The upright instrument panel of a small laboratory machine is screwed down only at its foot, and its upper left corner needs a stay to the chassis so that it doesn't rock when a finger presses a control. Take x inward from the inner face of the chassis's left side flange, y back from the panel's rear face and z up from two M3 studs that stand on that flange at y 65.5 and 115.5; the panel has an M3 stud pointing back at x 12.9, z 206, with a weld collar 4.5 mm across at its root, and its top edge is at z 222. A ledge across the machine reaches back to y 31.5 between z 94.5 and 97.5 and must be passed; 200 machines are built a year, with one such stay each.

The two fixings face in directions at right angles, so one piece of sheet with one fold can reach both. I cut it by laser from 1.5 mm galvanised steel, which needs no paint inside the cabinet.

The main plate lies flat against the side flange. It is 64 mm wide at the bottom, where two 3.6 mm holes 50 mm apart stop it turning, and tapers to 22 mm at the top. It leans forward as it rises, and its front edge passes the ledge with 1.7 mm to spare. Finger pressure loads the plate in its own plane, where thin sheet is stiff.

At the top a tab 22 mm square turns inward against the panel. Its hole is 5.2 mm, larger than the M3 thread needs, so that it drops over the weld collar and the tab lies flat. A washer under the nut bridges the hole.

The part in FreeCAD (millimetres):

```python
"""Left brace.

x runs inward from the side flange's inner face; the panel's rear face is y = 14.5, and z = 0 is the brace's top, 217 above the two lower studs.
The constants share that y, but count x from the machine's middle and z from the bench, 30 below those studs.
"""

import math

import FreeCAD as App
import Part
from FreeCAD import Vector

SHEET, BEND_R = 1.5, 1.5
BEND = SHEET + BEND_R
WIDTH = 200
TOP_Z = 254
COVER_R = 5
CEILING_Z = TOP_Z - SHEET
INNER_X = WIDTH / 2 - SHEET - 0.1  # room for the powder coat
PANEL_Y = 13
PANEL_TOP_Z = CEILING_Z - 0.5
FLANGE, TIP_R = 22, 2
SIDES = (-1, 1)
BRACE_LOW = [(80, 30), (130, 30)]  # y, z
BRACE_X, BRACE_TOP_Z, BRACE_EDGE = INNER_X - SHEET, PANEL_TOP_Z - COVER_R, 7
PANEL_STUDS = [(s * 84, BRACE_TOP_Z - FLANGE / 2) for s in SIDES]  # x, z
WELD_STUD_COLLAR = (4.5, 0.8)


def folded(corners, radius=BEND_R, thickness=SHEET):
    """The section of sheet with square folds; corners run along one face, with the metal on their left."""
    points = [Vector(*corner) for corner in corners]
    ways = [(b - a).normalize() for a, b in zip(points, points[1:])]
    lefts = [Vector(-way.y, way.x, 0) * thickness for way in ways]
    others = [p + a + b for p, a, b in zip(points, [Vector(), *lefts], [*lefts, Vector()])]
    outline = points + others[::-1]
    near = [radius + thickness if a.cross(b).z > 0 else radius for a, b in zip(ways, ways[1:])]
    far = [2 * radius + thickness - r for r in near]
    radii = [0, *near, 0, 0, *reversed(far), 0]

    edges, start = [], outline[0]
    for before, point, after, r in zip(outline, outline[1:], outline[2:] + outline[:1], radii[1:]):
        a, b = (point - before).normalize(), (after - point).normalize()
        edges.append(Part.LineSegment(start, point - a * r).toShape())
        if r:
            middle = point + (b - a) * (r * (1 - math.sqrt(0.5)))
            edges.append(Part.Arc(point - a * r, middle, point + b * r).toShape())
        start = point + b * r
    edges.append(Part.LineSegment(start, outline[0]).toShape())
    return Part.Face(Part.Wire(edges))


def tips(edges, x, thickness=SHEET):
    """The edges through the sheet at the corners of a flange that ends there."""
    return [e for e in edges if abs(e.CenterOfMass.x - x) < 0.01 and abs(e.Length - thickness) < 0.01]


def make_right_brace():
    # Stays the top of the control panel on the chassis; x runs from the outside of its fold, z from its top
    (front, low), (rear, _) = BRACE_LOW
    low, edge, face = low - BRACE_TOP_Z, BRACE_EDGE, PANEL_Y + SHEET
    corners = [(front - edge, low - edge), (rear + edge, low - edge), (rear + edge, low + edge), (face + FLANGE, 0),
               (face + 2 * BEND, 0), (face + 2 * BEND, -FLANGE), (front - edge, low + edge)]
    outline = Part.makePolygon([Vector(0, y, z) for y, z in corners + corners[:1]])
    strut = Part.Face(outline).extrude(Vector(-SHEET, 0, 0))
    strut = strut.makeFillet(4, [e for e in strut.Edges
                                 if abs(e.Length - SHEET) < 0.01 and e.CenterOfMass.z < low + edge + 0.01])
    for y in (front, rear):
        strut = strut.cut(Part.makeCylinder(1.8, SHEET + 2, Vector(-SHEET - 1, y, low), Vector(1, 0, 0)))

    flange = folded([(-FLANGE, face, 0), (0, face, 0), (0, face + FLANGE, 0)]).extrude(Vector(0, 0, -FLANGE))
    brace = strut.fuse(flange).removeSplitter()
    brace = brace.makeFillet(TIP_R, tips(brace.Edges, -FLANGE))

    x, z = PANEL_STUDS[1]
    return brace.cut(Part.makeCylinder(WELD_STUD_COLLAR[0] / 2 + 0.35, SHEET + 2,
                                       Vector(x - BRACE_X, face - 1, z - BRACE_TOP_Z), Vector(0, 1, 0)))


result = make_right_brace().mirror(Vector(0, 0, 0), Vector(1, 0, 0))
Part.show(result)
```
